Water that spills over our water bath drips off its top edge at the back, right above the mains inlet. Please design something that keeps it off the joint between inlet and plug.

Take the inlet's centre on the rear panel's outer face as datum. The inlet's flange is 36 wide, 31 high and 3 proud. The plugged connector reaches 14 above and below centre, 5 to one side and 15 to the other. Its body runs 32 out and its cord sleeve 50; it pulls straight out. The drip edge is 10.5 out and 119 up. The panel is 1 mm mild steel and gets its paint after assembly. We need 3,000 a year.

The hood has to catch a drip line 10.5 mm from the panel and still let the connector slide out beneath it. One strip of 1 mm mild steel does this, laser cut and bent once. It matches the panel, so it can be spot welded by its 14 mm tab and painted along with it.

The roof starts 26 mm above the inlet's centre and falls 15 degrees, so water runs outward. It reaches 28 mm from the panel, nearly 18 mm past the drip line. Its lower edge is then 18.5 mm above centre, which leaves 4.5 mm over the connector. A width of 50 mm covers the flange with 7 mm to spare on each side.

Water leaving the edge lands on the last 4 mm of the connector's body and on the cord, well behind the joint.

The part in build123d (millimetres):

```python
"""Inlet hood. The origin lies on the panel's outer face, 26 above the inlet's centre; Y points out from the panel and Z up."""

from math import radians, tan
from build123d import *

SHEET = 1
HOOD_W = 50
HOOD_TAB = 14
HOOD_REACH = 28
HOOD_SLOPE = 15
points = [(0, HOOD_TAB), (0, 0), (HOOD_REACH, -HOOD_REACH * tan(radians(HOOD_SLOPE)))]
t = SHEET
width = HOOD_W
plane = Plane.YZ
ratio = 1

with BuildPart() as strip:
    with BuildSketch(plane):
        with BuildLine():
            Polyline(*points)
            offset(amount=t, side=Side.LEFT, kind=Kind.INTERSECTION)
        make_face()
    extrude(amount=width / 2, both=True)
    inner, outer = [], []
    for a, b, c in zip(points, points[1:], points[2:]):
        near, far = strip.edges().filter_by(Axis(plane.origin, plane.z_dir)).sort_by_distance(plane.from_local_coords(b))[:2]
        left = (Vector(b) - a).cross(Vector(c) - b).Z > 0
        inner.append(far if left else near)
        outer.append(near if left else far)
    fillet(inner, ratio * t)
    fillet(outer, ratio * t + t)

result = strip.part
```
